Two of these sliders shift the gear clusters in a lathe's headstock: each runs along a fixed steel bar, 9.96 mm in diameter, and carries a 5 mm fork blade on its right side. A cam drives it by a 6 mm pin that points forward, 39 mm below the bar's axis and 20.8 mm left of the blade, into a track whose face lies 23.8 mm in front of that axis; the blade has two 5.5 mm holes 20 mm below the axis, 14 mm in front of it and 3 mm behind. The blade grips a gear cluster of up to 2.5 kg, whose shaft lies 206 mm behind the bar's axis and 92 mm below it. Room ends 34.8 mm left of the blade when that stands furthest left, and 25 mm above the axis, 2 N m at the knob pushes the pin with 2 × 0.785 / 0.015 = 105 N over a stroke of 15 mm each way, oil splashes everywhere, and 600 are needed a year.

What matters here is that the slider doesn't jam, because the cam pushes it off the bar's axis. The pin meets the track about 47 mm from that axis. A guide of length L then locks when friction exceeds L / (2 × 47). I make the bore 27.5 mm long, which puts the limit at 0.29, well above oiled iron on steel. It also stays inside the 34.8 mm of room.

The gears' drag R tilts the slider too, from 225 mm off the axis. Even if both levers add up, at a friction of 0.15 the pin's push F is R + 2 × 0.15 × (47F + 225R) / 27.5, which makes it 7.1R. The heavier cluster drags with 0.15 × 25 = 3.7 N, so the pin needs about 26 N of its 105 N.

Cast iron slides well on the steel bar, so the 10 mm bore needs no bush. The piece is a plain milled block, 34 × 60 × 27.5 mm, tall enough to hold bar, blade screws and pin in one solid. Its front face stops 0.8 mm short of the cam.

The pin's hole is 16 mm deep and the two M5 threads 19 mm. All holes are drilled in a jig, since the distance from pin to blade decides where the gears stop.

CAD program (FreeCAD, mm):

```python
"""Fork slider.

x runs to the right from the middle of the blade's thickness; y runs back and z up from the lathe's spindle axis, so that the bar's axis lies at y = -90, z = 82.
"""

import FreeCAD as App
import Part
from FreeCAD import Vector

END_PLAY = 0.2
AXIS_Z = 1148
SPEED_B = 14
FORK_GAP = 5.4
COLLAR_T = 2.6
LAY_GEARS = {36: 136, 46: 158, 65: 189, 56: 211}
KNOBS = {"speed": (166, 1191), "range": (259, 1191), "reverse": (166, 1082), "doubler": (143, 895), "divider": (239, 895), "output": (331, 895), "series": (157, 793)}
FORK_BAR = (-90, 82)
CAM_R = 34
FORK_SCREWS = [(-104, 62), (-87, 62)]
FORK_XS = [LAY_GEARS[count] + SPEED_B + COLLAR_T + FORK_GAP / 2 for count in (36, 65)]
FORK_PIN = (KNOBS["speed"][0] - CAM_R - FORK_XS[0], KNOBS["speed"][1] - AXIS_Z)

X = Vector(1, 0, 0)
Y = Vector(0, 1, 0)

end = END_PLAY - FORK_GAP / 2
piece = Part.makeBox(end + 30, 34, 60, Vector(-30, -113, 34))
piece = piece.makeFillet(3, [e for e in piece.Edges if e.BoundBox.XLength > 1])

holes = [Part.makeCylinder(5, end + 30, Vector(-30, *FORK_BAR), X)]
for y, z in FORK_SCREWS:
    holes.append(Part.makeCylinder(2.5, 19, Vector(end - 19, y, z), X))
holes.append(Part.makeCylinder(3, 16, Vector(FORK_PIN[0], -113, FORK_PIN[1]), Y))

result = piece.cut(holes)
Part.show(result)
```
